- Covers the electronics of a small indoor quadcopter and takes the screws that clamp its flight board. Datum: floor centre, z up, rear at +y; mm.
- Lower shell: round rim, 15.7 radius, at z 14.
- Flight board: top at z 15.2; rear edge at 14.65 radius. Screws of 1.2 diameter come up at (±11.8, ±3.8), tips at z 17.9.
- Two lamp tabs on the board, 3.2 wide, reach 16.3 radius at 70° and 110° from +x.
- Arms: four, at 45° to the axes, 5.6 wide at z 14, tops at z 17.6; the canopy must keep them down.
- Charge socket: 3.8 diameter, axis at x 0, z 17.1, mouth at y 16.1.
- Antenna inside, up to z 18.6 at 6 radius.
- Propeller blades sweep above z 21.7, from 10 radius outward.
- Must survive a 1 m drop at 18.4 g.
- Shell walls fill from 0.95.
- Yearly need: 200,000.

Every opening here can run out to the lower rim, so ABS moulded with a straight pull does it, without slides. The wall is 0.95 mm.

The skirt ends at z 18.3 and the crown at 20.9, which leaves the blades about 1 mm over the highest parts beneath them. Humps rise over the arms and the socket. Without them only 0.6 mm of height would remain above each arm's arch, and the socket's notch, which reaches z 19.1, would break through the skirt's edge.

Four bosses of 2.9 mm stand on the board, with 0.95 mm pilot holes that take 2.7 mm of screw. Ribs tie them to the skirt. The skirt hangs 0.1 mm clear of the shell, so the screws clamp the board first.

Behind the two posts beside the socket the wall thins to 0.64 mm, to clear the board's rear edge by 0.35 mm.

The model, in CadQuery:

```python
"""Canopy."""

import math
import cadquery as cq

ARM_ANGLES = {"front left": -45, "front right": -135, "rear right": 135, "rear left": 45}
WALL = 0.95
HIDDEN_DRAFT, BORE_DRAFT = 0.7, 0.6  # of the bosses, and of the ribs that tie them; the pilot holes have none
SHUT_OFF = 3  # draft of notches, where steel shuts on steel
SEAM_Z = 14
SEAM_GAP = 0.1  # the canopy seats on its bosses and stands this far off the shells
BODY_R = 15.7
LAMP_NOTCH_W = 3.5
ARM_W = 5.6
ARM_TOP_Z = 17.6
ARM_UPPER_EDGE = 2.1
CROWN_Z, RIM_Z, SKIRT_DRAFT, RIM_EDGE, HUMP_BLEND = 20.9, 18.3, 3, 0.5, 0.6
ARM_HUMP = (3.2, 20.7, 13)  # radius, height at the rim, slope
SOCKET_HUMP = (3.5, 20.8, 3.5)
SOCKET_NOTCH_W = 4  # close round the socket, so that it takes a lift on the plug
CUFF_R, CUFF_T = 15.9, 0.4  # the lip round each arm
BOARD_ROOM = 0.35  # a rebate behind the two posts beside the socket clears the flight board's rear edge and the roots of its tabs
SCREW_X, SCREW_Y = 11.8, 3.8
SCREW_L = 5
SCREW_PILOT_D = 0.95
SCREW_TIP_ROOM = 0.55
SCREW_LEAD = 0.2
WELL_FLOOR = 1.5
CANOPY_BOSS_D, TIE_RIB_T, TIE_SETBACK = 2.9, 0.9, 0.3
BOARD_Z, BOARD_T = 14.4, 0.8
BOARD_TOP_Z = BOARD_Z + BOARD_T
BOARD_REAR_R = 14.65
LAMP_ANGLES = (70, 110)
SOCKET_D = 3.8
SCREW_PLACES = [(sx * SCREW_X, sy * SCREW_Y) for sx in (1, -1) for sy in (1, -1)]
SCREW_SEAT_Z = BOARD_Z - WELL_FLOOR
SCREW_R = math.hypot(SCREW_X, SCREW_Y)
SOCKET_Z = BOARD_TOP_Z + SOCKET_D / 2


def lean(height, degrees):
    return height * math.tan(math.radians(degrees))


def polar(radius, degrees):
    return radius * math.cos(math.radians(degrees)), radius * math.sin(math.radians(degrees))


def radial_plane(angle):
    """An upright sketch plane just inside the rim, facing outward."""
    return cq.Plane(origin=(*polar(BODY_R - 2 * WALL, angle), 0), xDir=(*polar(1, angle + 90), 0), normal=(*polar(1, angle), 0))


def notch(width, z, rise, angle):
    """A radial notch through the rim: its closed end lies at z, and it opens out over rise."""
    flare = lean(abs(rise), SHUT_OFF)
    corners = [(-width / 2, z), (width / 2, z), (width / 2 + flare, z + rise), (-width / 2 - flare, z + rise)]
    return cq.Workplane(radial_plane(angle)).polyline(corners).close().extrude(3 * WALL)


def arch(grow=0.0, foot=SEAM_Z):
    """The section of an arm's top, grown or shrunk all round."""
    half, top = ARM_W / 2 + grow, ARM_TOP_Z + grow
    low, high = half + lean(SEAM_Z - foot, SHUT_OFF), half - lean(top - SEAM_Z, SHUT_OFF)
    return (
        cq.Sketch()
        .polygon([(-low, foot), (low, foot), (high, top), (-high, top), (-low, foot)])
        .vertices(">Y")
        .fillet(ARM_UPPER_EDGE + grow)
        .reset()
    )


def dome(inset=0.0):
    """The canopy with its five humps: the outside, or with an inset the room within."""
    foot, rise = SEAM_Z + SEAM_GAP, CROWN_Z - RIM_Z
    rim_r = BODY_R - lean(RIM_Z - foot, SKIRT_DRAFT)
    sphere_r = (rim_r**2 + rise**2) / (2 * rise)
    body = cq.Workplane("XY", origin=(0, 0, CROWN_Z - sphere_r)).sphere(sphere_r - inset)
    for angle, (radius, height, slope) in [*((a, ARM_HUMP) for a in ARM_ANGLES.values()), (90, SOCKET_HUMP)]:
        way = cq.Vector(*polar(math.cos(math.radians(slope)), angle), math.sin(math.radians(slope)))
        centre = cq.Vector(*polar(rim_r, angle), height - radius / math.cos(math.radians(slope)))
        across = cq.Vector(*polar(1, angle + 90), 0)
        plane = cq.Plane(origin=centre + way, xDir=across.cross(way), normal=way)
        body = body.union(cq.Workplane(plane).circle(radius - inset).extrude(-0.7 * BODY_R))
    skirt = cq.Solid.makeCone(BODY_R - inset, BODY_R - inset - lean(10, SKIRT_DRAFT), 10, cq.Vector(0, 0, foot))
    body = body.intersect(cq.Workplane(obj=skirt))
    if not inset:
        body = body.faces("%SPHERE").edges("%BSPLINE").fillet(HUMP_BLEND)
        body = body.faces("%CONE").edges().filter(lambda e: e.BoundingBox().zmin > foot + 1).fillet(RIM_EDGE)
    return body


def canopy_openings():
    """Arches over the arms, and notches for the charge socket and the lamp tabs."""
    half, foot = SOCKET_NOTCH_W / 2, SEAM_Z - 1
    flare = lean(SOCKET_Z - foot, SHUT_OFF)
    openings = (
        cq.Workplane(radial_plane(90))
        .moveTo(-half, SOCKET_Z)
        .lineTo(-half - flare, foot)
        .lineTo(half + flare, foot)
        .lineTo(half, SOCKET_Z)
        .threePointArc((0, SOCKET_Z + half), (-half, SOCKET_Z))
        .close()
        .extrude(3 * WALL)
    )
    for angle in ARM_ANGLES.values():
        openings = openings.union(cq.Workplane(radial_plane(angle)).placeSketch(arch(SEAM_GAP, foot)).extrude(3 * WALL))
    for angle in LAMP_ANGLES:
        openings = openings.union(notch(LAMP_NOTCH_W, BOARD_TOP_Z + SEAM_GAP, -2, angle))
    return openings


height = CROWN_Z - BOARD_TOP_Z
rib_top = TIE_RIB_T / 2
rib_foot = rib_top - lean(height - TIE_SETBACK, BORE_DRAFT)
rib_z = BOARD_TOP_Z + TIE_SETBACK
room = dome(WALL / 2)
bosses = cq.Workplane("XY")
for x, y in SCREW_PLACES:
    boss = cq.Solid.makeCone(
        CANOPY_BOSS_D / 2, CANOPY_BOSS_D / 2 + lean(height, HIDDEN_DRAFT), height, cq.Vector(x, y, BOARD_TOP_Z)
    )
    rib = (
        cq.Workplane(cq.Plane(origin=(x, y, 0), xDir=(-y, x, 0), normal=(x, y, 0)))
        .polyline([(-rib_foot, rib_z), (rib_foot, rib_z), (rib_top, CROWN_Z), (-rib_top, CROWN_Z)])
        .close()
        .extrude(BODY_R - SCREW_R)
    )
    bosses = bosses.union(cq.Workplane(obj=boss).union(rib).intersect(room))

cuff_section = arch(SEAM_GAP + CUFF_T, SEAM_Z + SEAM_GAP)
cuff_limit = cq.Workplane("XY").circle(CUFF_R).extrude(CROWN_Z)
cuffs = cq.Workplane("XY")
for angle in ARM_ANGLES.values():
    cuff = cq.Workplane(radial_plane(angle)).placeSketch(cuff_section).extrude(3 * WALL)
    cuffs = cuffs.union(cuff.intersect(cuff_limit))

rebate_r, rebate_h = BOARD_REAR_R + BOARD_ROOM, BOARD_TOP_Z + SEAM_GAP - SEAM_Z
rebate = cq.Workplane(
    obj=cq.Solid.makeCone(
        rebate_r + lean(rebate_h, SKIRT_DRAFT),
        rebate_r,
        rebate_h,
        cq.Vector(0, 0, SEAM_Z),
        cq.Vector(0, 0, 1),
        LAMP_ANGLES[1] - LAMP_ANGLES[0],
    )
).rotate((0, 0, 0), (0, 0, 1), LAMP_ANGLES[0])

canopy = dome().union(cuffs).cut(dome(WALL)).cut(canopy_openings()).cut(rebate).union(bosses)

depth = SCREW_SEAT_Z + SCREW_L + SCREW_TIP_ROOM - BOARD_TOP_Z
for x, y in SCREW_PLACES:
    pilot = cq.Workplane("XY", origin=(x, y, BOARD_TOP_Z)).circle(SCREW_PILOT_D / 2).extrude(depth)
    lead = cq.Solid.makeCone(
        SCREW_PILOT_D / 2 + SCREW_LEAD, SCREW_PILOT_D / 2, SCREW_LEAD, cq.Vector(x, y, BOARD_TOP_Z)
    )
    canopy = canopy.cut(pilot).cut(cq.Workplane(obj=lead))

result = canopy
```
